A stem of 19.980 to 19.989 mm diameter slides 21 mm in this part and carries a capacitor's moving cups, whose rims may stray by no more than 0.05 mm. Distances run inward from the outer face of the copper end cap, which is 1.5 mm thick with a 34 mm hole. The cup rims reach 103.5 mm, and the stem's seat comes back as near as 52 mm. A bellows of 29 mm bore, with a 2 mm cuff, surrounds the part and must be sealed to it 2.5 mm in; its thin folds need support against bowing, and its inside must breathe. Outside the cap, a housing of 34 mm bore is to be centred. A 4 mm key, 16 mm long with round ends, stands 1.5 mm out of the stem and brings 3 N m. The slide is greased, after a 350 °C bake; 500 a year.

Small play over a long bore is what keeps the rims true. The bore is 20.000 to 20.009 mm and slides over 46.5 mm, so the play is at most 0.029 mm. The rims lie 75.75 mm beyond the bore's middle and move 0.029 × 75.75 / 46.5 = 0.047 mm.

I choose bronze CuSn12, which runs well against the stem and brazes to copper. It is turned from cored bar, then broached and honed. The first 7.5 mm of the bore is relieved to 20.4 mm, so brazing the boss and cuff doesn't disturb the sliding part.

The 33.94 mm boss passes through the cap and stands 3 mm proud to centre the housing. A 42 mm rim stops against the cap's inside. The 28.2 mm body lies 0.4 mm inside the folds and supports them.

The keyway is 4.03 mm wide and runs right through. Its 1 mm of room above the key lets the bellows breathe.

The part in FreeCAD (millimetres):

```python
"""Guide. Its rim lies inside the cap's floor; its boss comes through and centres the housing.

Z = 0 is the boss's outer end, 3 mm outside the cap's outer face, and Z points inward.
The places named _X count from a plane 1.5 mm outside that face.
"""

import FreeCAD as App
import Part
from FreeCAD import Vector

DRIVE_CAP_X = 3
BOSS_HOLE = 34
CUP_H = 16.5
OVERLAP = 12
MOVING_X = 74.5  # back of the moving nest
FIXED_X = 109.5  # back of the fixed nest
STROKE = 21
INWARD = FIXED_X - 2 * CUP_H + OVERLAP - MOVING_X
OUTWARD = STROKE - INWARD
BRAZE_PLAY = 0.06
BELLOWS_BORE = 29
CUFF_L, CUFF_SEAT, CUFF_RIM_D, CUFF_RIM_T = 2, BELLOWS_BORE - BRAZE_PLAY, 42, 1  # each cuff laps a spigot, up to a rim
EDGE = 0.5
KEY_PLAY = 0.03
GUIDE_D = BELLOWS_BORE - 0.8  # the guide and the seat's hub keep the folds from bowing
SEAT_L = 14
SEAT_CLEAR = 1
SEAT_X = MOVING_X - SEAT_L
BOSS_D, BOSS_L = BOSS_HOLE - BRAZE_PLAY, 4.5
GUIDE_X = DRIVE_CAP_X - BOSS_L
GUIDE_L = SEAT_X - OUTWARD - SEAT_CLEAR - GUIDE_X
RELIEF_D, RELIEF_L = 20.4, 7.5  # keeps the sliding bore clear of the brazes
STEM_D = 20
KEY = 4
KEYWAY_W, KEYWAY_TO = KEY + KEY_PLAY, 12.5  # the bellows breathes through the room over the key


def turned(points):
    """A solid of revolution about Z from (radius, height) corners."""
    corners = [Vector(x, 0, z) for x, z in points]
    profile = Part.Face(Part.makePolygon(corners + corners[:1]))
    return profile.revolve(Vector(0, 0, 0), Vector(0, 0, 1), 360)


boss, r, rim = BOSS_D / 2, GUIDE_D / 2, BOSS_L + CUFF_RIM_T
guide = turned([(0, 0), (boss - EDGE, 0), (boss, EDGE), (boss, BOSS_L), (CUFF_RIM_D / 2, BOSS_L), (CUFF_RIM_D / 2, rim), (CUFF_SEAT / 2, rim),
                (CUFF_SEAT / 2, rim + CUFF_L), (r, rim + CUFF_L + EDGE), (r, GUIDE_L - 2 * EDGE), (r - EDGE, GUIDE_L), (0, GUIDE_L)])
guide = guide.cut(Part.makeCylinder(STEM_D / 2, GUIDE_L))
guide = guide.cut(Part.makeCylinder(RELIEF_D / 2, RELIEF_L))
guide = guide.cut(Part.makeBox(KEYWAY_TO, KEYWAY_W, GUIDE_L, Vector(0, -KEYWAY_W / 2, 0)))

result = guide
Part.show(result)
```
